Connect a tractor's wheel to the shaft of its hydraulic motor.

Datum: wide end of the shaft's taper, z outward.
- Shaft: 45 mm at z = 0, taper 1:10 on diameter, ending at z = 56. It has a 12 mm key whose top is 24.7 mm from the axis, then an M30x2 thread. The nut is tightened to 500 N·m on a 56 mm washer.
- The motor's body, 88 mm across and chamfered to 80 mm at its end, ends 4 mm inboard of the datum.
- Wheel disc: inner face at z = 25, 5 mm thick, centre hole 94 mm, five 17.5 mm holes on a 140 mm circle.
- Torque: 700 N·m, peaks of 870.
- Wheel load: up to 10.7 kN at z = 65, doubled in bumps.
- Wheels are changed in the field.
- Volume: 100 a year.

Bore, wheel seat and spigot must share one axis, so this is a lathe part, in C45 with zinc plating.

The taper carries the torque by friction. At 500 N·m the nut pulls with about 83 kN. With friction of 0.12 the cone then holds about 1.2 kN·m, above the 870 N·m peak. The keyway, broached to 25 mm from the axis, is a reserve. The hub is 58 mm long, 2 mm more than the cone, so the washer presses on the hub and never on the shaft's shoulder.

The flange is 175 mm across and 16 mm thick, with its face at z = 25. Five M16 threads go right through it, so the wheel comes off with five bolts and no loose nuts. A 93.8 mm spigot centres the wheel while they are put in. A cone behind the flange thickens its root, where the wheel's load bends it.

CAD program (FreeCAD, mm):

```python
"""Wheel hub."""

import FreeCAD as App
import Part
from FreeCAD import Vector

RIM_INSET = 40
WHEEL_PCD, WHEEL_BOLTS, WHEEL_PILOT_D = 140, 5, 94  # five bolts on 140
WHEEL_OUT = 170
MOTOR_SHAFT_D, MOTOR_TAPER, MOTOR_KEY_W, MOTOR_KEY_TO = 45, 1 / 10, 12, 25  # taper 1:10 with a key DIN 6885, 12 x 8
HUB_Z, HUB_L, HUB_D, HUB_FLANGE_D, HUB_FLANGE_T = 105, 58, 80, 175, 16


def half_section(*corners):
    """The half section (radius, z) of a round piece about z."""
    points = [Vector(radius, 0, z) for radius, z in corners]
    return Part.Face(Part.makePolygon(points + points[:1]))


HUB_FACE = WHEEL_OUT - RIM_INSET - HUB_Z


def make_wheel_hub():
    """Its nut draws it up on the motor's taper, which carries the torque by friction; the key is a reserve."""
    wide, narrow = MOTOR_SHAFT_D / 2, (MOTOR_SHAFT_D - HUB_L * MOTOR_TAPER) / 2
    back, pilot, rim = HUB_FACE - HUB_FLANGE_T, (WHEEL_PILOT_D - 0.2) / 2, HUB_FLANGE_D / 2
    section = half_section((wide, 0), (HUB_D / 2 - 1, 0), (HUB_D / 2, 1), (HUB_D / 2, back - 6), (HUB_D / 2 + 6, back), (rim - 1, back), (rim, back + 1),
                           (rim, HUB_FACE - 1), (rim - 1, HUB_FACE), (pilot, HUB_FACE), (pilot, HUB_L - 1), (pilot - 1, HUB_L), (narrow, HUB_L))
    hub = section.revolve(Vector(0, 0, 0), Vector(0, 0, 1), 360)
    cuts = [Part.makeBox(MOTOR_KEY_TO, MOTOR_KEY_W, HUB_L, Vector(0, -MOTOR_KEY_W / 2, 0))]
    for i in range(WHEEL_BOLTS):
        hole = Part.makeCylinder(16 / 2, HUB_L, Vector(WHEEL_PCD / 2, 0, 0))
        cuts.append(hole.rotated(Vector(0, 0, 0), Vector(0, 0, 1), i * 360 / WHEEL_BOLTS))
    return hub.cut(cuts).removeSplitter()


result = make_wheel_hub()
Part.show(result)
```
